Design the control face of a benchtop machine, which must also guard the wires up to its lid lock. Machine datum: axis, y to the front, z = 0 at the base's rim.

- A steel hood takes the face between cheeks 191 mm apart inside. Their front edges run from y = 210, z = 100 to y = 256, z = 20, then straight down.
- On the face, from the middle of its top edge, x to the right as seen from the front: knob shafts with 7 mm bushes at (±57.5, -37); keys at (0, 26 and 52, -76.5) under a flexible film; lamps of 6 × 3.5 mm at (0, -17) and (26, -63.5); a 6 × 25.5 mm light bar at (0, -44).
- The circuit board behind has M3 holes at (±66, -14), (±66, -82) and (13, -82).
- A floor plate screws on from below with M3 at (±70, 245).
- Four wires climb to the lock's cover, whose lower edge is at z = 249, y = 204. The bowl behind them has a 203 mm radius at z = 110 and narrows upward.

Keys are pressed with 4 N. 1,000 a year.

Face and wire guard can be one folded sheet, which leaves no joint between them for liquid to enter. I use 1.5 mm DC01, laser cut, folded, welded to the hood and then powder coated.

- **Face:** 190 mm wide, leaning back 30 degrees. Lamp and bar openings are 1 mm larger all round than the lights, so the printed film sets the visible edge. Key holes are 17 mm, which gives the film room to flex.
- **Board:** five 4.2 mm holes take clinched standoffs, so no screw shows.
- **Sides:** a 62 mm long flange each side lies against the hood's cheek for spot welding.
- **Foot:** the sheet turns down, then back under as a sole with clinched nuts for the floor plate.
- **Wire channel:** the sheet runs on upward, 103 mm wide, 152 mm long and 10 mm deep. It leans back 2.5 degrees, about half as much as the bowl's wall, to come up close behind the cover, is notched round the bowl's widest part, and ends behind the cover, about 4 mm above its lower edge.

The model, in CadQuery:

```python
"""Console panel, drawn with its face lying flat. The origin is the middle of the face's top edge, at y = 209, z = 100.5
in the machine; x runs to the right as seen from the front, y up the face and z out of it.
FOOT_H, BASE_Z and CONSOLE_Z are heights over the bench, which lies 13.5 mm below the base's rim."""

from math import cos, radians, sin, tan
import cadquery as cq

X, Y, Z = cq.Vector(1, 0, 0), cq.Vector(0, 1, 0), cq.Vector(0, 0, 1)
SHEET = 1.5


def polar(radius, angle):
    return radius * cos(radians(angle)), radius * sin(radians(angle))


def pair(x, *rest):
    return [(-x, *rest), (x, *rest)]


FOOT_H = 12
BASE_Z = FOOT_H + SHEET
NOSE_W = 194
CLINCH_HOLE = {3: 4.2, 5: 6.4}
COVER_SCREWS = pair(70, 245)
CONSOLE_Y, CONSOLE_Z, PANEL_TILT, PANEL_W, PANEL_L = 209, 114, 30, 190, 93
CONSOLE_H = CONSOLE_Z - BASE_Z
PANEL_DROP, PANEL_REACH = polar(PANEL_L, PANEL_TILT)
CHANNEL_W, CHANNEL_L, CHANNEL_DEPTH, CHANNEL_LEAN = 103, 152, 10, 2.5
DIALS = dict(zip(("speed", "time"), pair(57.5, -37)))
KEYS = {name: (26 * k, -76.5) for k, name in enumerate(("stop key", "lid key", "start key"))}
KEY_HOLE = 17
LAMPS, LAMP_WINDOW, BAR, BAR_WINDOW, SHAFT_HOLE = [(0, -17), (26, -63.5)], (6, 3.5), (0, -44), (6, 25.5), 8
PANEL_POSTS = [*pair(66, -14), *pair(66, -82), (13, -82)]


def setback(angle, t=SHEET):
    """From a bend's outer corner to where the flat ends."""
    return 2 * t * tan(radians(angle / 2))


def flange(at, way, side, width, length, angle=90, t=SHEET, corner=0):
    """Makes a bend and its leg. The flat ends at `at` on its outer face, runs along `way` and folds toward `side`.
    Gives the fold and the plane of the leg's outer face: y onward from the bend, z through the sheet."""
    across = way.cross(side)
    c, s = polar(1, angle)
    leg = cq.Plane(at + way * (2 * t * s) + side * (2 * t * (1 - c)), across, side * c - way * s)
    bend = (
        cq.Workplane(cq.Plane(at, across, way * -1))
        .moveTo(0, t / 2)
        .rect(width, t)
        .revolve(angle, (0, 2 * t), (1, 2 * t))
    )
    flat = cq.Workplane().box(width, length, t, centered=(True, False, False))
    if corner:
        flat = flat.edges("|Z and >Y").fillet(corner)
    return bend.union(cq.Workplane(obj=flat.val().moved(cq.Location(leg)))), leg


def window(size, margin=0):
    """Opening for a lamp or the time bar."""
    width, height = size
    return cq.Sketch().rect(width + 2 * margin, height + 2 * margin).vertices().fillet(1)


t, top, bottom = SHEET, -2.5, setback(PANEL_TILT) - PANEL_L
rise, cheek, cheek_l = PANEL_TILT - CHANNEL_LEAN, NOSE_W / 2 - 3 * SHEET, 62
panel = (
    cq.Workplane()
    .moveTo(0, (top + bottom) / 2)
    .rect(PANEL_W, top - bottom)
    .extrude(-t)
    .moveTo(0, bottom / 2)
    .rect(CHANNEL_W - 4 * t, -bottom)
    .extrude(-t)
    # bend reliefs
    .pushPoints(pair(PANEL_W / 2, -PANEL_L / 2))
    .rect(5 * t, cheek_l + 2 * t)
    .cutThruAll()
    .moveTo(0, -PANEL_L / 2)
    .rect(2 * cheek, cheek_l)
    .extrude(-t)
    .pushPoints(LAMPS)
    .placeSketch(window(LAMP_WINDOW, 1))
    .cutThruAll()
    .pushPoints([BAR])
    .placeSketch(window(BAR_WINDOW, 1))
    .cutThruAll()
    .pushPoints(list(DIALS.values()))
    .circle(SHAFT_HOLE / 2)
    .cutThruAll()
    .pushPoints(list(KEYS.values()))
    .circle(KEY_HOLE / 2)  # lets the film flex
    .cutThruAll()
    .pushPoints(PANEL_POSTS)
    .circle(CLINCH_HOLE[3] / 2)
    .cutThruAll()
)

for way in (X, X * -1):  # spot welded to the hood
    fold, _ = flange(way * cheek - Y * (PANEL_L / 2), way, Z * -1, cheek_l, 12, corner=2)
    panel = panel.union(fold)

lip_l = CONSOLE_H - PANEL_DROP - setback(PANEL_TILT) - 2 * t
fold, lip = flange(cq.Vector(0, bottom, 0), Y * -1, Z * -1, PANEL_W, lip_l, PANEL_TILT)
panel = panel.union(fold)
fold, sole = flange(lip.origin + lip.yDir * lip_l, lip.yDir, lip.zDir, PANEL_W, 13, corner=2)
panel = panel.union(fold)
screw_holes = (
    cq.Workplane(sole)
    .pushPoints([(x, CONSOLE_Y + PANEL_REACH - 2 * t - y) for x, y in COVER_SCREWS])
    .circle(CLINCH_HOLE[3] / 2)
    .extrude(t, both=True)
)
panel = panel.cut(screw_holes)

fold, channel = flange(cq.Vector(0, 0, -t), Y, Z, CHANNEL_W - 4 * t, CHANNEL_L, rise)
panel = panel.union(fold)
for way in (X, X * -1):
    middle = channel.toWorldCoords((0, CHANNEL_L / 2 + 0.25, t)) + way * (CHANNEL_W / 2 - 2 * t)
    fold, _ = flange(middle, way, channel.zDir * -1, CHANNEL_L - 0.5, CHANNEL_DEPTH - 2 * t)
    panel = panel.union(fold)

# notches round the bowl's bead
bead = cq.Plane(channel.toWorldCoords((0, 7, t - CHANNEL_DEPTH)), channel.xDir, channel.zDir)
panel = panel.cut(cq.Workplane(bead).box(PANEL_W, 9, 4))

result = panel
```
